Four hand knobs hold down the hatch of a small unmanned boat. This part receives one knob's stud in the deck.
- Deck: level ASA, 2.7 mm thick, with a 14.2 mm hole. The part is fitted from below before the deck is closed, and is never reached again.
- Hatch: formed ASA, 3.6 mm thick, with a 6.6 mm hole. Its underside must stop 4.2 mm above the deck, however hard the knob is turned, to save the gasket.
- Stud: M6, reaching 14.4 mm below the hatch's underside, threaded over its last 7 mm. A retaining clip, 9 mm across and 0.7 thick, sits just above the thread and must not touch.
- Hand torque up to 1.5 N m, both ways.
- No water may enter the boat here, even with the knob out.
- Salt spray. 600 a year.

The part has to be nut, stop and plug at once, so I turn it from stainless 316 bar with a blind M6 thread. A 14 mm spigot passes up through the deck and ends 4.2 mm above it. The hatch lands on that face, and the clamp force runs through steel instead of gasket.

At 1.5 N m the stud pulls about 1.5 / (0.2 x 0.006) = 1,250 N, or 20 MPa on the ring of spigot that meets the hatch. ASA bears that.

The top is bored 10 mm wide and 8.5 deep to clear the clip, which leaves a 2 mm wall in the spigot. The clip reaches 7.4 mm down, so with a bore of 7.5 mm a hatch only 0.1 mm too thin would let it touch, and a formed one varies by more than that. At 8.5 mm the clip has 1.1 mm of room. The thinnest steel is 1.1 mm, between the bore's lower corner and the corner under the flange, and 1,250 N puts only about 32 MPa on it. About 5.9 mm of thread engages below, ample for 1,250 N. The tap drill's point ends 1.5 mm short of the bottom of the 23 mm nut, so it stays closed.

Under the deck a 20 mm flange gives about 155 mm² of bond. Undoing torque puts roughly 1 MPa of shear on it.

The model, in CadQuery:

```python
"""Hatch nut."""

import cadquery as cq

BOND = 0.1  # glue line
PITCH = {3: 0.5, 4: 0.7, 5: 0.8, 6: 1, 12: 1.5}
DECK_WALL = 2.7
GASKET_SQUEEZED = 4.2
NUT_FLANGE_D, NUT_FLANGE_T, NUT_SPIGOT_D = 20, 2, 14  # blind nuts
NUT_RECESS = (10, 8.5)  # takes the clip on the knob's stud, with 1.1 to spare for a thin hatch: diameter, depth


def drill_depth(thread, depth, runout=4):
    return depth + runout * PITCH[thread]


def tapped_hole(thread, depth, runout=4):
    """What a blind metric thread takes out, down from the origin, with the tap drill's hole and point beyond it."""
    core, floor = thread - PITCH[thread], -drill_depth(thread, depth, runout)
    return (
        cq.Workplane("XZ")
        .polyline([(0, 0.5), (thread / 2, 0.5), (thread / 2, -depth), (core / 2, -depth), (core / 2, floor), (0, floor - 0.3 * core)])
        .close()
        .revolve(360, (0, 0, 0), (0, 1, 0))
    )


HATCH_NUT = (6, 16, NUT_SPIGOT_D, BOND + DECK_WALL + GASKET_SQUEEZED, 12, 23)


def blind_nut(thread, depth, spigot, rise, body, long):
    """Bonded in from inside, so that no screw opens the boat; what it holds is drawn down on its spigot."""
    under = -rise - NUT_FLANGE_T
    return (
        cq.Workplane("XZ")
        .polyline([
            (0, 0), (spigot / 2, 0), (spigot / 2, -rise), (NUT_FLANGE_D / 2, -rise),
            (NUT_FLANGE_D / 2, under), (body / 2, under), (body / 2, -long), (0, -long),
        ])
        .close()
        .revolve(360, (0, 0, 0), (0, 1, 0))
        .faces(">Z").edges().chamfer(0.3)
        .faces("<Z").edges().chamfer(0.5)
        .cut(tapped_hole(thread, depth))
    )


nut = blind_nut(*HATCH_NUT).faces(">Z").workplane(origin=(0, 0, 0)).hole(*NUT_RECESS)

result = nut
```
